Core of a 1.5 kW laser welding head. Datum: outgoing beam at the underside; x right, y back, z up.

- Collimator on top: M32 x 1, 8 mm nipple, y = 26.
- The beam turns forward at z = 116, then down at y = 0. The camera's view leaves rightward at z = 54.
- Two mirror carriers, 44 mm square, spigots 31.8 x 49 mm: from the right (seat x = 30, y = 26, z = 116) and rear (seat y = 28, z = 54). Each has M3 screws at ±17 and two 3 mm dowels.
- Scanner from the left at z = 116, dowels 17.5 above and below.
- M4 screws: lens block below (±25, ±20.5); camera elbow and scanner housing, two each.
- Rear mount at y = 54: M4 at x = ±25, z = 92 and 140; two 4 mm dowels.
- Carries 8 kg, centred 60 mm ahead of the mount.
- Yearly: 200.

Every mirror in the laser's path must keep its angle to the others, so all their seats belong in one piece of metal. I mill it on six sides from 6061, 60 mm wide and 148 mm high, and anodise it.

The upper part reaches back to y = 54, where the mount is. Below z = 84 it stops at y = 28, because the rear mirror carrier sits there; its plate ends at z = 76, 8 mm under the step. Both carrier bores are 32 mm wide and 50 mm deep, 1 mm deeper than the spigots. A 20 mm drilling from the front joins the two upper mirror chambers, and cover sheets close the front.

Strength is no issue: 8 kg at 60 mm is 4.7 N m, or about 100 N on the upper pair of M4 screws, 48 mm above the lower. Of the two mount dowels, one has a slot. The mirror dowel holes are held to 0.02 mm, since they set the beam's direction. They are round, and the dowels are pressed into them. The carriers' own are held to 0.015 mm. The spacing of a pair can thus differ by 0.035 mm, while an m6 dowel has at most 0.008 mm of play in an H7 hole, so with two round holes some carriers would not go on. I have therefore asked the carriers' designer to make one of the two dowel holes in each carrier a slot, 3 mm H7 wide and 4 mm long, that points at the other hole; it holds the angle just as well. The carriers' model still lacks these slots, and no carrier should be made before it has them.

CAD program (CadQuery, mm):

```python
"""Head body."""

import cadquery as cq

SIDES = (-1, 1)
PITCH = {3: 0.5, 4: 0.7, 5: 0.8, 6: 1, 8: 1.25, 16: 2}
CLEARANCE = {3: 3.4, 4: 4.5, 5: 5.5, 6: 6.6, 8: 9}
COUNTERBORE = {4: 8, 5: 9.5, 6: 11, 8: 14}
LEAD_IN = 0.5
PIN_DEPTH = {3: 5, 4: 6, 6: 8}  # short dowels, by diameter: half lies in each piece
DOWEL_FLOAT = 0.5  # of the two mount dowels, one stands in a slot with this room to each end
HEAD_W = 60
HEAD_D = 56
HEAD_H = 148
HEAD_BACK = 54
HEAD_STEP = 84
HEAD_COVER_T = 3
HEAD_FACE = HEAD_COVER_T - HEAD_D / 2
BEAM_D, FOLD_Y, FOLD_Z, SPLITTER_Z = 22, 26, 116, 54
OPTIC_THREAD = 32
OPTIC_PITCH = 1
SOCKET_DEPTH = 9
MIRROR_SCREW = 17
MIRROR_BORE = 32
MIRROR_DEPTH = 50
MIRROR_PINS = ((-19, -8), (19, 8))
ELBOW_SINK = 18
GALVO_PIN = 17.5


def corners(a, b):
    return [(i * a, j * b) for i in SIDES for j in SIDES]


HALF_HEAD = HEAD_W / 2
MIRROR_SCREWS = corners(MIRROR_SCREW, MIRROR_SCREW)
TIE_SCREWS = corners(25, 20.5)
ELBOW_SCREWS = ((-20, 35), (15, 78))
WOBBLE_SCREWS = ((16, 94), (-16, 84))
UPPER_COVER_SCREWS, LOWER_COVER_SCREWS = [(x, 112 + z) for x, z in corners(23, 16)], [(s * 19, 14) for s in SIDES]
HEAD_MOUNTS = [(x, FOLD_Z + z) for x, z in corners(25, 24)]
HEAD_PINS, GALVO_PINS = [(s * 25, FOLD_Z) for s in SIDES], [FOLD_Z + s * GALVO_PIN for s in SIDES]

# The faces, each with its normal outward; the plane's name gives the order of the coordinates
BOTTOM = cq.Workplane("YX")
TOP = cq.Workplane("XY", origin=(0, 0, HEAD_H))
FRONT = cq.Workplane("XZ", origin=(0, HEAD_FACE, 0))
RIGHT = cq.Workplane("YZ", origin=(HALF_HEAD, 0, 0))
LEFT = cq.Workplane("ZY", origin=(-HALF_HEAD, 0, 0))
LOWER_BACK = cq.Workplane("ZX", origin=(0, HEAD_D / 2, 0))
UPPER_BACK = cq.Workplane("ZX", origin=(0, HEAD_BACK, 0))


def drilled(body, face, spots, d, depth):
    return body.copyWorkplane(face).pushPoints(spots).hole(d, depth)


def tapped(body, face, spots, m, depth, pitch=None):
    pitch = pitch or PITCH[m]
    body = drilled(body, face, spots, m, depth)
    return drilled(body, face, spots, m - pitch, depth + 3 * pitch)  # the core hole runs three pitches deeper


def pinned(body, face, spots, d, spare=0):  # for a short dowel; the piece that is put on has 1 to spare
    depth = PIN_DEPTH[d] + spare
    body = body.copyWorkplane(face).pushPoints(spots).cskHole(d, d + 2 * LEAD_IN, 90, depth)
    return drilled(body, face, spots, d - 0.2, depth + 1)  # room under the reamer


body = (
    cq.Workplane("YZ")
    .polyline([
        (HEAD_FACE, 0), (HEAD_D / 2, 0), (HEAD_D / 2, HEAD_STEP),
        (HEAD_BACK, HEAD_STEP), (HEAD_BACK, HEAD_H), (HEAD_FACE, HEAD_H),
    ])
    .close()
    .extrude(HALF_HEAD, both=True)
)

# Bottom and top
body = drilled(body, BOTTOM, [(0, 0)], BEAM_D, FOLD_Z)
body = tapped(body, BOTTOM, [(y, x) for x, y in TIE_SCREWS], 4, 9)
body = drilled(body, TOP, [(0, FOLD_Y)], BEAM_D, HEAD_H - FOLD_Z)
body = tapped(body, TOP, [(0, FOLD_Y)], OPTIC_THREAD, SOCKET_DEPTH, pitch=OPTIC_PITCH)

# Front
body = drilled(body, FRONT, [(0, FOLD_Z)], BEAM_D - 2, FOLD_Y - HEAD_FACE)
body = drilled(body, FRONT, [(0, SPLITTER_Z)], BEAM_D - 2, 12)
body = tapped(body, FRONT, UPPER_COVER_SCREWS + LOWER_COVER_SCREWS, 3, 6)

# Right
body = drilled(body, RIGHT, [(FOLD_Y, FOLD_Z)], MIRROR_BORE, MIRROR_DEPTH)
body = tapped(body, RIGHT, [(FOLD_Y + a, FOLD_Z + b) for a, b in MIRROR_SCREWS], 3, 7)
body = pinned(body, RIGHT, [(FOLD_Y - b, FOLD_Z - a) for a, b in MIRROR_PINS], 3)
body = drilled(body, RIGHT, [(0, SPLITTER_Z)], BEAM_D - 2, 22)

# Left; the elbow screws pass right through
body = drilled(body, LEFT, [(FOLD_Z, 0)], 28, MIRROR_DEPTH)
body = (
    body.copyWorkplane(LEFT)
    .pushPoints([(z, y) for y, z in ELBOW_SCREWS])
    .cboreHole(CLEARANCE[4], COUNTERBORE[4], ELBOW_SINK)
)
body = tapped(body, LEFT, [(z, y) for y, z in WOBBLE_SCREWS], 4, 10)
body = pinned(body, LEFT, [(z, 0) for z in GALVO_PINS], 3)

# Back
body = drilled(body, LOWER_BACK, [(SPLITTER_Z, 0)], MIRROR_BORE, MIRROR_DEPTH)
body = tapped(body, LOWER_BACK, [(SPLITTER_Z + b, a) for a, b in MIRROR_SCREWS], 3, 7)
body = pinned(body, LOWER_BACK, [(SPLITTER_Z - b, -a) for a, b in MIRROR_PINS], 3)
body = tapped(body, UPPER_BACK, [(z, x) for x, z in HEAD_MOUNTS], 4, 10)

# Mount dowels: a slot on one side, a round hole on the other
slot_x, slot_z = HEAD_PINS[0]
pin_x, pin_z = HEAD_PINS[1]
body = pinned(body, UPPER_BACK, [(pin_z, pin_x)], 4, 1)
slot_plane = cq.Workplane("XZ", origin=(slot_x, HEAD_BACK, slot_z))
slot_d, lead_d = 4, 4 + 2 * LEAD_IN
body = body.cut(slot_plane.slot2D(2 * DOWEL_FLOAT + slot_d, slot_d).extrude(PIN_DEPTH[4] + 1))
body = body.cut(
    cq.Workplane("XZ", origin=(slot_x, HEAD_BACK, slot_z))
    .slot2D(2 * DOWEL_FLOAT + lead_d, lead_d)
    .extrude(LEAD_IN, taper=45)
)

result = body
```
